Inside a soft-serve freezer with a 94 mm bore, a rotating beater must push the freezing mix towards the outlet at the front. Its frame has four round steel plates, 76 mm across and 8 mm thick, whose front faces stand 0, 63, 137 and 210 mm from the front. Two of these pushers, half a turn apart, join the plates at their rims.

The beater turns at 140 rpm, anticlockwise seen from the drive at the rear, with 42 N m. Two scraper blades, 16 mm wide, run along its full length at 0 and 180 degrees, and need free room beside them. Everything is food contact and comes out for washing. With two in a machine, we need 400 a year.

Between the plates' rims and the wall there are 9 mm. An 8 mm round rod touches the rims on a radius of 42 mm and clears the wall by 1 mm, and it has no corners that hold mix.

It is a right-hand helix, which for this direction of turning moves the mix forward. It spans all four plates, 218 mm, and turns through 110 degrees on the way. Placed midway between the blades, that leaves 35 degrees to each blade's centre line at its ends.

If the two rods took all the torque, each would carry 500 N spread over its length. On the longest free span of 66 mm that gives about 17 MPa.

The rod is 304, bent and turned step by step, so it needs no die, and it is welded to every plate. Where it touches a rim, a narrow wedge is left on each side that would hold mix, so each weld must run all round the joint, fill both wedges and be ground smooth.

The part in CadQuery (millimetres):

```python
"""Beater helix, along z from the front plate's front face; RING_Y counts from 9 mm ahead of that face.
Drawn from 0 degrees (+x); in the beater it is turned on by 35 degrees, and its twin by 215."""

import cadquery as cq

RING_T = 8
RING_D = 76
RING_Y = (9, 72, 146, 219)
HELIX_D = 8
HELIX_SWEEP = 110
HELIX_R, BEATER_L = (RING_D + HELIX_D) / 2, RING_Y[-1] + RING_T - RING_Y[0]


def helix_path():
    return cq.Wire.makeHelix(BEATER_L * 360 / HELIX_SWEEP, BEATER_L, HELIX_R)


path = helix_path()
d = HELIX_D

rod = (
    cq.Workplane(cq.Plane(origin=(HELIX_R, 0, 0), xDir=(1, 0, 0), normal=path.tangentAt(0)))
    .circle(d / 2)
    .sweep(path, isFrenet=True)
)

result = rod
```
